Fixed internal gear for both stages of a planetary reducer in a conveyor roller. Datum: its face toward the motor.

- Housing: bore 42.1 mm. The gear enters from the output end, past a 42.2 mm bore. Covers meet its faces at 0 and 19.
- Planets, both stages: 18 teeth, module 0.6, 20°, profile shift -0.3, three on a 9 mm radius. They mesh from 0.75 to 5.75 and from 11.75 to 18.75. Their suns have 12 teeth.
- Each stage must give 5:1.
- Two loose washers, 27.4 mm across, and a carrier, 27 mm across, go in from the output end and turn inside.
- Reaction torque at standstill: 1.2 N m in all, 23 N on a tooth at each slow planet.
- Greased for life; continuous running.
- 20,000 a year.

A ratio of 5:1 with a 12-tooth sun asks for 48 teeth. Since both stages use the same planets and orbit, one set of teeth running straight through serves both. It can be broached in one pass, and the two stages can't be out of line with each other.

I turn the blank from C45 tube, 19 mm long, broach it and grind the rim. The rim is 42.15 mm, 0.05 mm tight in its seat yet free in the 42.2 mm bore before it. A 1 mm lead at the motor end starts the press. About 6 mm of steel lies behind the teeth.

The tooth tips stop at 28 mm. Full-height teeth would close the bore to 27.2 mm and catch the 27.4 mm washers. The teeth carry the same -0.3 shift as the planets, which keeps the 9 mm orbit.

The model, in CadQuery:

```python
"""Ring gear."""

from math import acos, cos, pi, radians, sin, tan
import cadquery as cq

PRESS = 0.05
LEAD = 1
LEAD_DROP = 0.3
RING_SEAT = 42.1
MODULE = 0.6
PRESSURE_ANGLE = 20
SUN_TEETH = 12
PLANET_TEETH = 18
SHIFT = 0.3
BACKLASH = 0.04
RING_BORE = 28
FAST_W = 5
SLOW_W = 7
END_FLOAT = 0.25
CARRIER_T = 5
WASHER_T = 0.5
RING_TEETH = SUN_TEETH + 2 * PLANET_TEETH
RING_L = 2 * WASHER_T + FAST_W + CARRIER_T + SLOW_W + 4 * END_FLOAT


def gear(teeth, shift, backlash, addendum, dedendum):
    """An involute spur gear's outline, with a tooth on +x."""
    angle = radians(PRESSURE_ANGLE)
    base = MODULE * teeth / 2 * cos(angle)
    root, tip = (MODULE * (teeth / 2 + shift + k) for k in (-dedendum, addendum))
    half = (pi / 2 + 2 * shift * tan(angle) - backlash / MODULE) / teeth + tan(angle) - angle

    def polar(r, a):
        return r * cos(a), r * sin(a)

    def point(r, tooth, side):
        roll = acos(base / r)
        return polar(r, 2 * pi * tooth / teeth + side * (half - tan(roll) + roll))

    radii = [root + (tip - root) * (k / 4) ** 1.5 for k in range(5)]
    outline = cq.Workplane("XY").moveTo(*point(root, 0, -1))
    for n in range(teeth):
        outline = (
            outline
            .spline([point(r, n, -1) for r in radii[1:]], includeCurrent=True)
            .threePointArc(polar(tip, 2 * pi * n / teeth), point(tip, n, 1))
            .spline([point(r, n, 1) for r in radii[-2::-1]], includeCurrent=True)
            .threePointArc(polar(root, 2 * pi * (n + 0.5) / teeth), point(root, n + 1, -1))
        )
    return outline.close()


def ring_teeth():
    """The ring gear's opening. Its tips are shortened to clear the planets' roots."""
    return (
        gear(RING_TEETH, -SHIFT, -BACKLASH, 1.25, RING_TEETH / 2 - SHIFT - RING_BORE / 2 / MODULE)
        .extrude(RING_L)
        .rotate((0, 0, 0), (0, 0, 1), 180 / RING_TEETH)
    )


r = (RING_SEAT + PRESS) / 2
result = (
    cq.Workplane("XZ")
    .polyline([(0, 0), (r - LEAD_DROP, 0), (r, LEAD), (r, RING_L), (0, RING_L)])
    .close()
    .revolve(360, (0, 0), (0, 1))
    .cut(ring_teeth())
)
```
